Beginners fly this 42 g quadcopter into walls. The guard keeps its four propellers off them.

Datum: centre of the motor square at floor level, mm.
- Motors: 7 mm cans at (±32.5, ±32.5). They stand free from z 20.5, the top of the arms, to z 25.3, and are all there is to hold on to.
- Lamps: one dome beside each can, 2.9 across, 7 mm from the can's axis on the diagonal outward, up to z 21.9.
- Propellers: 55 across, blades between z 29.4 and 32, hubs 4 across from z 26.5 up. They are fitted after the guard.
- A puller's fork, 1.0 thick, bears on the can's top under the hub; keep that gap free.
- Room: 145 x 145, nothing above z 40.
- Load: a wall at 1 m/s, or 21 mJ, should not bring blades and guard together.
- Every gram shortens the flight.
- Yearly need: 200,000.

A guard like this should bend and come back, so I mould it in polypropylene, in one piece. Its rim is a bead at z 33, 1.6 mm wide and 2.4 mm at the waists, that follows the outside of the four discs and skips the stretches between them.

Each motor gets a collar 11 mm across, with four crush ribs at 6.9 mm that grip the can. Two crossed notches thin its heavy wall. It ends at z 25.2, below the can's top, so the fork has its gap.

Eight spokes run under the blades and rise to tabs that carry the rim. A push on the rim bends them upward, so they are ovals on edge, 1.4 mm wide and 2.8 mm deep at the collar, 2 mm at the tab. On edge the root is four times as stiff as laid flat.

About 3 mm is left under the blades. I estimate that 6 N on the rim, or a wall at 0.7 m/s, closes it, which is still to be tested. The 1 m/s target is missed; deeper spokes would add weight.

The model, in FreeCAD:

```python
"""Guard."""

import math
import FreeCAD as App
import Part
from FreeCAD import Vector

SQUARE = 65
MOTOR_D = 7
BORE_D, GRIP_D, CRUSH_R = MOTOR_D + 0.1, MOTOR_D - 0.1, 0.3  # the collars clear the can and hold it by the crests of crush ribs
POD_TOP = 20.5
LOBE_R, RIM_W, RIM_H, RIM_Z = 32.3, 1.6, 1.6, 33
WAIST = (45.8, 43.4)  # outer and inner edge of the rim at a notch
TAB_TURN, TAB_W, TAB_Z, TAB_LEAN = 6.5, (8.4, 5.2), 25.4, 0.4
COLLAR_D, COLLAR_H, NOTCH_W, NOTCH_D = 11, 4.7, 1.8, 8.6  # the collar ends under the can's top, on which the propeller puller bears
SPOKE_W, SPOKE_H, SPOKE_Z = 1.4, (2.8, 2), (23.3, 26.5)  # depth and height at collar and tab: 3 mm under the blades, a gap that takes 6 N on the rim to close
ORIGIN, Z_AXIS = Vector(0, 0, 0), Vector(0, 0, 1)


def slope(degrees):
    return math.tan(math.radians(degrees))


def polygon(points):
    return Part.Face(Part.makePolygon(points + points[:1]))


def post(x, y, z0, z1, d, draft=0.7):
    """A round boss, pin or cored hole that is d across at z1 and grows toward its root at z0."""
    h = abs(z1 - z0)
    return Part.makeCone(d / 2 + h * slope(draft), d / 2, h, Vector(x, y, z0), Vector(0, 0, z1 - z0))


def rib(xs, ys, z0, z1, draft=0.7):
    """A block that spans xs and ys at z1 and grows toward its root at z0."""
    def outline(z, g):
        points = [Vector(xs[0] - g, ys[0] - g, z), Vector(xs[1] + g, ys[0] - g, z),
                  Vector(xs[1] + g, ys[1] + g, z), Vector(xs[0] - g, ys[1] + g, z)]
        return Part.makePolygon(points + points[:1])
    return Part.makeLoft([outline(z0, abs(z1 - z0) * slope(draft)), outline(z1, 0)], True, True)


def clover(radius, waist):
    """Four lobes about the motors, joined by round notches that reach in to the waist."""
    a, d = SQUARE / 2, waist - SQUARE / 2
    notch = (a * a + d * d - radius ** 2) / (2 * (radius - d))
    lobe, centre = Vector(a, a, 0), Vector(0, waist + notch, 0)
    meet = lobe + (centre - lobe).normalize() * radius
    quarter = [Part.Arc(Vector(meet.y, meet.x, 0), lobe + Vector(1, 1, 0).normalize() * radius, meet).toShape(),
               Part.Arc(meet, Vector(0, waist, 0), Vector(-meet.x, meet.y, 0)).toShape()]
    return Part.Face(Part.Wire([edge.rotated(ORIGIN, Z_AXIS, 90 * k) for k in range(4) for edge in quarter]))


TAB_IN = LOBE_R - RIM_W - 0.1
TAB_FOOT = TAB_IN - TAB_LEAN


def spoke_height(r):
    return SPOKE_Z[0] + (SPOKE_Z[1] - SPOKE_Z[0]) * (r - COLLAR_D / 2) / (TAB_FOOT - COLLAR_D / 2)


def spoke_section(r, depth):
    """A full oval that stands on edge."""
    turns = [k * math.pi / 8 for k in range(16)]
    points = [Vector(0, SPOKE_W * math.sin(t), depth * math.cos(t)) * ((1 + 0.12 * math.sin(2 * t) ** 2) / 2) + Vector(r, 0, spoke_height(r)) for t in turns]
    curve = Part.BSplineCurve()
    curve.interpolate(Points=points, PeriodicFlag=True, Parameters=[float(k) for k in range(17)])
    return Part.Wire([curve.toShape()])


def guard_spoke():
    """One curved spoke and the tab that carries the rim, about the motor's axis."""
    section = polygon([Vector(TAB_IN, 0, RIM_Z), Vector(TAB_FOOT, 0, SPOKE_Z[1]), Vector(TAB_FOOT + 0.05, 0, TAB_Z),
                       Vector(TAB_FOOT + 1.5, 0, TAB_Z), Vector(LOBE_R - 0.15, 0, RIM_Z)])
    tab = section.rotated(ORIGIN, Z_AXIS, -20).revolve(ORIGIN, Z_AXIS, 40)
    side = polygon([Vector(0, -TAB_W[0] / 2 - 1.2, RIM_Z), Vector(0, -TAB_W[0] / 2, RIM_Z - 1.2), Vector(0, -TAB_W[1] / 2, TAB_Z - 0.05),
                    Vector(0, TAB_W[1] / 2, TAB_Z - 0.05), Vector(0, TAB_W[0] / 2, RIM_Z - 1.2), Vector(0, TAB_W[0] / 2 + 1.2, RIM_Z)])
    side = side.extrude(Vector(LOBE_R + 1, 0, 0))
    side = side.makeFillet(1.2, [e for e in side.Edges if e.Length > LOBE_R and e.CenterOfMass.z < RIM_Z - 1])
    tab = tab.common(side)
    radii = [NOTCH_D / 2 + 0.4 + (TAB_FOOT + 0.2 - NOTCH_D / 2) * k / 4 for k in range(5)]
    sections = [spoke_section(r, SPOKE_H[0] + (SPOKE_H[1] - SPOKE_H[0]) * k / 4).rotated(ORIGIN, Z_AXIS, TAB_TURN * (k / 4) ** 1.5) for k, r in enumerate(radii)]
    return tab.rotated(ORIGIN, Z_AXIS, TAB_TURN).fuse(Part.makeLoft(sections, True, False, False, 8)).removeSplitter()


def make_guard():
    top, spoke = POD_TOP + COLLAR_H, guard_spoke()
    section = polygon([Vector(BORE_D / 2, 0, POD_TOP), Vector(COLLAR_D / 2 - 0.15, 0, POD_TOP), Vector(COLLAR_D / 2, 0, SPOKE_Z[0]),
                       Vector(COLLAR_D / 2 - 0.05, 0, top), Vector(BORE_D / 2 + 0.06, 0, top)])
    corner = section.revolve(ORIGIN, Z_AXIS, 360)
    corner = corner.makeFillet(0.3, [e for e in corner.Edges if e.BoundBox.ZMin > top - 0.01 and e.BoundBox.XLength > COLLAR_D - 0.2])
    crush = post(GRIP_D / 2 + CRUSH_R, 0, POD_TOP + 0.2, top - 0.3, 2 * CRUSH_R)
    corner = corner.multiFuse([crush.rotated(ORIGIN, Z_AXIS, 90 * k) for k in range(4)]).removeSplitter()
    corner = corner.cut(Part.makeCone(BORE_D / 2 + 0.3, GRIP_D / 2 - 0.1, 0.6, Vector(0, 0, POD_TOP)))
    for turn in (45, 135):
        notch = rib((-NOTCH_D / 2, NOTCH_D / 2), (-NOTCH_W / 2, NOTCH_W / 2), top + 0.1, POD_TOP - 0.1)
        corner = corner.cut(notch.rotated(ORIGIN, Z_AXIS, turn))
    corner = corner.multiFuse([spoke, spoke.rotated(ORIGIN, Z_AXIS, 90)]).removeSplitter()
    left = corner.translated(Vector(SQUARE / 2, SQUARE / 2, 0))
    right = corner.mirror(ORIGIN, Vector(1, 0, 0)).translated(Vector(-SQUARE / 2, SQUARE / 2, 0))

    outer = clover(LOBE_R, WAIST[0]).extrude(Vector(0, 0, RIM_H))
    inner = clover(LOBE_R - RIM_W, WAIST[1]).extrude(Vector(0, 0, RIM_H))
    guard = outer.cut(inner).translated(Vector(0, 0, RIM_Z - RIM_H / 2))
    guard = guard.makeFillet(0.65, [e for e in guard.Edges if abs(e.CenterOfMass.z - RIM_Z) > RIM_H / 2 - 0.01])
    return guard.multiFuse([left, right, left.rotated(ORIGIN, Z_AXIS, 180), right.rotated(ORIGIN, Z_AXIS, 180)]).removeSplitter()


result = make_guard()
Part.show(result)
```
